All cables from the control cabinet enter a test table's iron pedestal through this panel. Measure from its centre.

- Seat: a recess 167 x 233 mm, corners 9.5, 3 deep, over a window 136 x 196. M3 threads at x ±76, y 0 and ±106. The panel should lie flush.
- Front: three receptacles with 34 mm square flanges, M3 holes at 26 pitch, and 23.6 mm bodies reaching 18 behind. A hand must get round each 27 mm shell.
- Back: three braking units of 190 g, 38 wide and 54 deep. Each has a foot 82 long with two M4 holes 72 apart, and is fitted from behind.
- An M4 earth terminal on the back, in contact with bare metal.

Everything behind must pass the window. Indoor use, 20 a year.

The panel carries little load, so it is 5052 aluminium sheet, 3.04 mm thick, which fills the 3 mm recess. At 166 x 232 it has 0.5 mm of play all round. A laser cuts the outline, the receptacles' large holes and the holes for the panel's own screws. The rest are drilled, the receptacles' M3 holes are tapped, and the panel is painted, with the earth stud's seat masked.

The receptacles take the lower half, in a triangle at (0, -15) and (±48, -75). That leaves about 50 mm or more between shells for fingers. Their 24 mm holes clear the bodies by 0.2 mm a side, and their M3 screws get six pitches of thread in the sheet.

The braking units take the upper half, at x -44, 0 and 44. They stand 6 mm apart, and the outer ones end 5 mm inside the window's edge. The 4 mm holes take clinch studs, so nuts go on from behind with nobody holding a screw in front. One more such hole, at (-48, -15), is for the earth.

The part in OpenSCAD (millimetres):

```openscad
// Connector panel.

$fn = 96;

SHEET = 3.04;
PANEL = [166, 232, 9];
PANEL_PITCH = [152, 106];
CONNECTOR_SPOTS = [
    [0, -15],    // feedback
    [-48, -75],  // power
    [48, -75],   // payload
];
CONNECTOR_PITCH = 26;
PANEL_EARTH_AT = [-48, -15];
BRAKER_PITCH = 72;
BRAKER_SPOTS = [
    [-44, 54],  // Azimuth
    [0, 54],    // Pitch
    [44, 54],   // Roll
];

PANEL_SCREW_D = 3.4;
CONNECTOR_D = 24;
CONNECTOR_SCREW_D = 3;
CLINCH_STUD_D = 4;

function grid(w, h, at = [0, 0]) =
    [for (s = [[1, 1], [-1, 1], [-1, -1], [1, -1]]) at + [s[0] * w / 2, s[1] * h / 2]];

PANEL_SCREWS = [for (x = [-1, 1], y = [-1, 0, 1]) [x * PANEL_PITCH[0] / 2, y * PANEL_PITCH[1]]];
CONNECTOR_SCREWS = [for (at = CONNECTOR_SPOTS) each grid(CONNECTOR_PITCH, CONNECTOR_PITCH, at)];
BRAKER_STUDS = [for (at = BRAKER_SPOTS, end = [1, -1]) at + [0, end * BRAKER_PITCH / 2]];

module rounded(w, h, r) {
    offset(r = r)
        square([w - 2 * r, h - 2 * r], center = true);
}

module holes(spots, d) {
    for (spot = spots)
        translate(spot)
            circle(d = d);
}

module panel() {
    linear_extrude(height = SHEET)
        difference() {
            rounded(PANEL[0], PANEL[1], PANEL[2]);
            // panel screws
            holes(PANEL_SCREWS, PANEL_SCREW_D);
            // connectors
            holes(CONNECTOR_SPOTS, CONNECTOR_D);
            // connector screws
            holes(CONNECTOR_SCREWS, CONNECTOR_SCREW_D);
            // clinch studs
            holes([PANEL_EARTH_AT, each BRAKER_STUDS], CLINCH_STUD_D);
        }
}

panel();
```
